- Outlet for dry extinguishing powder on a patrol robot's head; 30 a year.
- It screws into a flat on a turning barrel, 11 mm wide and 16.2 mm long along the barrel: thread M10 × 1, 8 mm deep, fed by a 7 mm bore. Datum: that flat.
- As the barrel tilts, the nozzle swings in a slot 16.4 mm wide. With the nozzle level, the slot's walls end 4.5 mm out from the flat.
- A soft silicone cap of 11.6 mm bore keeps water out. It needs a seat about 5 mm long at the tip, and the powder blows it off at 1 bar.
- Line pressure is up to 14 bar.
- It may stand out 20 mm from the flat.
- It sits in damp air for years and then has to work once. It must be replaceable with a spanner.

Everything about this piece is round but its spanner flats, so it is turned from C360 brass bar, which cuts cleanly and doesn't rust into its thread. Nickel plating protects it further.

The bore is 6 mm, a little under the 7 mm supply, and opens to 9 mm over the last 5 mm. How far and how wide it throws has to be tested.

A 16 mm collar seats on the barrel's flat and leaves 0.2 mm on each side of the slot. The barrel's flat is only 11 mm wide, so the collar overhangs it by 2.5 mm on either side and bears mainly fore and aft along the barrel. Two spanner flats, 14 mm apart, begin 3 mm up and end at 8 mm. With the nozzle level, their outer 3.5 mm stand clear of the slot's walls, and there the spanner grips. The tip is 12 mm across and 6 mm long, which stretches the cap by 0.4 mm.

Behind the thread a relief of 8.5 mm leaves a 1.25 mm wall. At 14 bar on the 10 mm thread the thrust is 110 N, about 4 MPa there.

CAD program (CadQuery, mm):

```python
"""Nozzle."""

import cadquery as cq

LEAD_IN = 0.5
FITTING = 10

NOZZLE_L, NOZZLE_D, NOZZLE_FLATS, NOZZLE_SHANK, NOZZLE_TIP = 14, 16, (14, 3), 7, (12, 8)

(tip_d, tip_from), (flats, flats_from) = NOZZLE_TIP, NOZZLE_FLATS

nozzle = (
    cq.Workplane("XZ")
    .polyline([
        (6 / 2, -NOZZLE_SHANK),
        (FITTING / 2 - LEAD_IN, -NOZZLE_SHANK),
        (FITTING / 2, -NOZZLE_SHANK + LEAD_IN),
        (FITTING / 2, -2),
        (8.5 / 2, -2),
        (8.5 / 2, 0),
        (NOZZLE_D / 2, 0),
        (NOZZLE_D / 2, tip_from - LEAD_IN),
        (NOZZLE_D / 2 - LEAD_IN, tip_from),
        (tip_d / 2, tip_from),
        (tip_d / 2, NOZZLE_L - LEAD_IN),
        (tip_d / 2 - LEAD_IN, NOZZLE_L),
        (9 / 2, NOZZLE_L),
        (6 / 2, NOZZLE_L - 5),
    ])
    .close()
    .revolve(360, (0, 0, 0), (0, 1, 0))
)

beside_flats = (
    cq.Workplane("XY", origin=(0, 0, flats_from))
    .rarray(flats + NOZZLE_D, 1, 2, 1)
    .rect(NOZZLE_D, 2 * NOZZLE_D)
    .extrude(tip_from - flats_from)
)

result = nozzle.cut(beside_flats)
```
